A server's side panel slides 13.8 mm to open, and this hand lever, flush in the panel when shut, drives it. All sizes are from its pivot, a 3 mm pin. The panel's outer face is 5 mm outward. The steel housing has cheeks 24.4 mm apart and a floor 13 mm inward. The floor has a window under the pivot, 15 mm wide and reaching 10 mm to the front and to the rear; beyond it, the chassis wall is 15 mm inward.

A slider fixed to the chassis has a slot 5.3 mm wide and 15 mm long, 9.4 to 12.9 mm inward. With the lever shut, the slot's centre is 6.9 mm behind the pivot. Toward the front, the lever carries a lock screw at 35.5 mm, with a 5 mm barrel and a 6.6 mm head, and a sliding catch whose 3.6 mm spring pushes from 14 mm. The housing is open to 68 mm.

The panel drags with up to 60 N. Fingers should need under 30 N, but may tug with 50 N. Volume is 40,000 a year, indoors.

Travel and force settle the geometry. A toe 12 mm from the pivot, swinging 35° to each side of square, moves the panel 2 × 12 × sin 35° = 13.8 mm. The finger end is at 57 mm, so a 60 N drag needs 60 × 12 / 57 = 13 N.

A 50 N tug puts 50 × 57 / 12 = 237 N on the toe. Its leg is 14 mm wide and 3.2 mm thick and sees about 70 MPa at the knuckle. That is too much for most unfilled plastics, so the lever is moulded in PA6-GF30, which stands about 100 MPa even when damp. Sharp corners between the leg and the knuckle, one of them on the side that a tug stretches, would about double the stress there, to 140 MPa, and the leg might crack. Both corners therefore have a radius of 1.5 mm, which keeps the stress down to about 85 MPa.

The toe is a 5 mm round, with 0.3 mm of play in the slot. The handle is a 23.6 mm wide shell, 1.8 mm thick and pocketed from behind. A cross rib at 14 mm backs the spring. At the front end a bridge reaches down to 0.2 mm above the housing floor, so that pressing on the shut lever doesn't load the toe.

The bore tapers inward from both ends, for two slides in the mould.

CAD program (CadQuery, mm):

```python
"""Latch lever."""

from math import cos, radians, sin
import cadquery as cq

DRAFT = 0.5
TOE, TOE_ANGLE = 12, 35
TRAVEL = 2 * TOE * sin(radians(TOE_ANGLE))
TOE_X, TOE_Y = -TOE * cos(radians(TOE_ANGLE)), TRAVEL / 2
LATCH_HALF = 12.2
LOCK_SCREW = -35.5
LEVER_HALF, LEVER_BORE = LATCH_HALF - 0.4, 3.7
LATCH_FLOOR = -13.5

half, toe = LEVER_HALF, cq.Vector(TOE_X, TOE_Y)
across = cq.Vector(TOE_Y, -TOE_X) * (1.6 / TOE)

arm = [(p.x, p.y) for p in (toe - across, across * -1)]
arm += [(0, 4.7), (-3.9, 4.7), ((toe + across).x, (toe + across).y)]
lever = (
    cq.Workplane("XY")
    .center(TOE_X, TOE_Y)
    .circle(5 / 2)
    .extrude(7, both=True)
    .union(cq.Workplane("XY").polyline(arm).close().extrude(7, both=True))
    # the knuckle's middle, with a radius in both corners where the leg meets it
    .union(cq.Workplane("XY").circle(4.7).extrude(7, both=True))
    .edges(cq.selectors.BoxSelector((-5, 1, -6), (-3, 5, 6)))
    .fillet(1.5)
)
lever = lever.intersect(
    cq.Workplane("ZY", origin=(0, (TOE - 5) / 2, 0)).rect(14, TOE + 5).extrude(TOE + 3, taper=DRAFT)
)

body = (
    cq.Workplane("XY")
    .circle(4.7)
    .extrude(half, both=True)
    .union(cq.Workplane("XY").center(1, -28.5).rect(8, 51).extrude(half, both=True))
)
lever = lever.union(body).intersect(
    cq.Workplane("ZY", origin=(5, (TOE - 54) / 2, 0)).rect(2 * half, TOE + 54).extrude(TOE + 8, taper=DRAFT)
)

for y0, y1 in ((-58, -14), (-12.4, -5.5)):
    outline = cq.Sketch().rect(y1 - y0, 2 * (half - 1.8)).vertices().fillet(1.2)
    pocket = (
        cq.Workplane("YZ", origin=(-3, (y0 + y1) / 2, 0))
        .placeSketch(outline)
        .extrude(6.2, taper=DRAFT)
        .faces(">X")
        .edges()
        .fillet(0.5)
    )
    lever = lever.cut(pocket)

# channel for the spring
for z in (-2.8, 2.8):
    lever = lever.union(
        cq.Workplane("ZY", origin=(3.2, -17, z)).rect(1.3, 8).extrude(4.2, taper=DRAFT)
    )

# bridge: carries the sliding catch and stops on the housing's floor
lever = lever.union(
    cq.Workplane("ZY", origin=(0.9, -56.25, 0))
    .rect(2 * (half - 1), 2.5)
    .extrude(0.9 - (LATCH_FLOOR + 0.7), taper=DRAFT)
)
lever = lever.cut(cq.Workplane("XY", origin=(0, -56.25, 0)).box(1.8, 3.5, 5.8))

bore = cq.Workplane("XY", origin=(0, 0, -half)).circle(LEVER_BORE / 2).extrude(half, taper=DRAFT)
for s in (-1, 1):
    lever = lever.union(cq.Workplane("XY", origin=(-0.55, -55.25, s * (half - 0.9))).box(2.9, 4.5, 1.6))
    lever = lever.cut(bore if s < 0 else bore.mirror("XY"))

lever = lever.cut(cq.Workplane("YZ", origin=(3, LOCK_SCREW, 0)).circle(5.2 / 2).extrude(2))
lever = lever.cut(cq.Workplane("YZ", origin=(4.2, LOCK_SCREW, 0)).circle(6.9 / 2).extrude(0.8))

result = lever
```
